- Covers the satellite antenna on a drone's tail turret; must pass its signal and keep out rain, in full sun.
- Datum: centre of the turret's top face; X to the nose, Z up.
- Turret top: 68 mm wide, round to the nose, square to the tail with 8 mm corner radii centred at (−28, ±18).
- On it stand a ledge of 61.4 diameter, 1.1 high, and a spigot of 59.6 diameter, 3 high. An O-ring 59 × 1.5 lies on the ledge round the spigot.
- Antenna board: 60 mm diameter, upper face at z 4.6. The cap must hold it down.
- Three M3 screws come from below on radius 24, at 60°, 180° and 300° from X, and reach 3.2 mm above the board.
- 500 a year.

ASA lets the satellite signal through and stands sunlight unpainted. The cap is injection moulded with a wall of mostly 2 mm and 2° of draft (1° in the corner pockets, about 0.6° on the bosses and in their holes); a dome, 26 mm high overall, rises from a 15 mm skirt that follows the turret 1 mm inside its edge.

The seal works radially. At the ring's mid-height, z 1.85, the bore is 61.87 mm, which leaves 1.135 mm beside the spigot for a cord of about 1.49 mm: 24% squeeze. The stretched ring measures 62.6 mm outside, so a plain 62 mm mouth would shave it. A 20° lead-in, 1.3 mm high with rounded edges, opens to 62.9 mm before the rounding.

Three bosses end at z 4.6 and press the board onto its seat. They hold threaded inserts for the screws from below, so the dome has no holes. The square tail corners are cored out, leaving 1.4 mm of wall behind the ring and 0.9 mm at the mouth. Between and beside these pockets the skirt stays solid, up to 5.3 mm thick, and above the insert holes and at the bosses' webs the dome is about 5 mm thick; the surface will sink there. A hollow of 0.1 mm in the bore would still leave 17% squeeze.

Above z 13 a plain boss would stand only 0.5 mm off the dome's wall, and mould steel that thin would not last. So a web 7 mm wide joins each boss to the wall there, from z 13 up to the roof. It leaves the steel on either side 2.4 mm thick; a web of 5 mm would leave 1.3 mm.

The part in CadQuery (millimetres):

```python
"""Antenna cap."""

import math
import cadquery as cq

INSERT_D, INSERT_L = 4, 5  # M3 heat-set insert
BOSS_D = 8.5  # round an insert
TURRET_D = 68
TURRET_DRAFT = 2
TURRET_CORNER, TURRET_CORNER_R = (-28, 18), 8  # its back is square
CAP_D, CAP_SIDE_H, CAP_DOME_D, CAP_H, CAP_CROWN, CAP_EDGE, CAP_WALL = 66, 15, 61, 26, 6, 5, 2
CAP_SPIGOT_H = 3
CAP_SCREW_R = 24
CAP_POCKET_X = 24
CAP_POCKET_GAP = 19
CAP_WEB_W = 7  # joins each boss to the dome's wall
CAP_LEAD_H, CAP_LEAD_ANGLE, CAP_LEAD_R, CAP_MOUTH_R = 1.3, 20, 1, 0.3  # lead-in for the cap's O-ring, both edges rounded (ISO 3601-2)
RIB_T = 1.3
BOARD_T = 1.6


def sin(degrees):
    return math.sin(math.radians(degrees))


def cos(degrees):
    return math.cos(math.radians(degrees))


def tan(degrees):
    return math.tan(math.radians(degrees))


def polar(radius, degrees):
    return radius * cos(degrees), radius * sin(degrees)


def circles(shape, radius):
    return shape.edges("%CIRCLE").filter(lambda e: abs(e.radius() - radius) < 1e-4)


def turret_outline(inset):
    """Round to the nose, square to the tail."""
    (x, y), big, small = TURRET_CORNER, TURRET_D / 2 - inset, TURRET_CORNER_R - inset
    lean = math.degrees(math.atan2(y, x) - math.acos((big - small) / math.hypot(x, y)))
    nose_x, nose_y = polar(big, lean)
    flank_x, flank_y = (a + b for a, b in zip((x, y), polar(small, lean)))
    mid_x, mid_y = (a + b for a, b in zip((x, y), polar(small, (lean + 180) / 2)))
    return (
        cq.Workplane("XY")
        .moveTo(nose_x, -nose_y)
        .threePointArc((big, 0), (nose_x, nose_y))
        .lineTo(flank_x, flank_y)
        .threePointArc((mid_x, mid_y), (x - small, y))
        .lineTo(x - small, -y)
        .threePointArc((mid_x, -mid_y), (flank_x, -flank_y))
        .close()
    )


CAP_SCREWS = [polar(CAP_SCREW_R, angle) for angle in (60, 180, 300)]


def cap_dome(inset):
    radius, top = CAP_DOME_D / 2 - inset, CAP_H - inset
    shoulder = (radius, top - CAP_CROWN)
    crown_r = (radius**2 + CAP_CROWN**2) / (2 * CAP_CROWN)
    mid_x, mid_z = polar(crown_r, 90 - math.degrees(math.atan2(CAP_CROWN, radius)))
    return (
        cq.Workplane("XZ")
        .moveTo(0, 0)
        .lineTo(radius + (top - CAP_CROWN) * tan(TURRET_DRAFT), 0)
        .lineTo(*shoulder)
        .threePointArc((mid_x, top - crown_r + mid_z), (0, top))
        .close()
        .revolve(360, (0, 0, 0), (0, 1, 0))
        .edges(cq.selectors.NearestToPointSelector((0, 0, top - CAP_CROWN)))
        .fillet(CAP_EDGE - inset)
    )


screws = cq.Workplane("XY", origin=(0, 0, CAP_SPIGOT_H + BOARD_T)).pushPoints(CAP_SCREWS)
bore, ceiling = CAP_D / 2 - CAP_WALL, CAP_SIDE_H - CAP_WALL
throat = bore - CAP_LEAD_H * tan(TURRET_DRAFT)
mouth = throat + CAP_LEAD_H * tan(CAP_LEAD_ANGLE)

# webs fill the narrow gap between bosses and dome
web_top = CAP_WEB_W / 2 + CAP_H * tan(TURRET_DRAFT)
web = (
    cq.Workplane("YZ")
    .polyline(
        [
            (-CAP_WEB_W / 2, ceiling),
            (CAP_WEB_W / 2, ceiling),
            (web_top, ceiling + CAP_H),
            (-web_top, ceiling + CAP_H),
        ]
    )
    .close()
    .extrude(BOSS_D)
)
webs = cq.Workplane("XY").polarArray(CAP_SCREW_R, 60, 360, 3).eachpoint(web.val())

room = (
    cap_dome(CAP_WALL)
    .union(cq.Workplane(obj=cq.Solid.makeCone(bore, bore - ceiling * tan(TURRET_DRAFT), ceiling)))
    .union(cq.Workplane(obj=cq.Solid.makeCone(mouth, throat, CAP_LEAD_H)))  # lead-in for the O-ring
    # the bosses press the satellite board onto its seat
    .cut(screws.eachpoint(cq.Solid.makeCone(BOSS_D / 2 - 0.3, BOSS_D / 2, CAP_H)))
    .cut(webs)
)

# the square corners are cored out, behind the wall that the seal bears on
pockets = (
    cq.Sketch()
    .face(turret_outline((TURRET_D - CAP_D) / 2 + CAP_WALL).val())
    .circle(bore + RIB_T, mode="s")
    .rect(CAP_D + TURRET_D, CAP_POCKET_GAP, mode="s")
    .rect(CAP_POCKET_X * 2, TURRET_D, mode="s")
)

cap = (
    turret_outline((TURRET_D - CAP_D) / 2)
    .extrude(CAP_SIDE_H, taper=TURRET_DRAFT)
    .faces(">Z")
    .edges()
    .fillet(1)
    .union(cap_dome(0))
    .cut(room)
)
cap = circles(cap, throat).fillet(CAP_LEAD_R)
cap = circles(cap, mouth).fillet(CAP_MOUTH_R)
cap = cap.cut(cq.Workplane("XY").placeSketch(pockets).extrude(ceiling, taper=TURRET_DRAFT / 2))
cap = cap.cut(screws.eachpoint(cq.Solid.makeCone(INSERT_D / 2, INSERT_D / 2 - 0.12, 2.5 * INSERT_L)))

result = cap
```
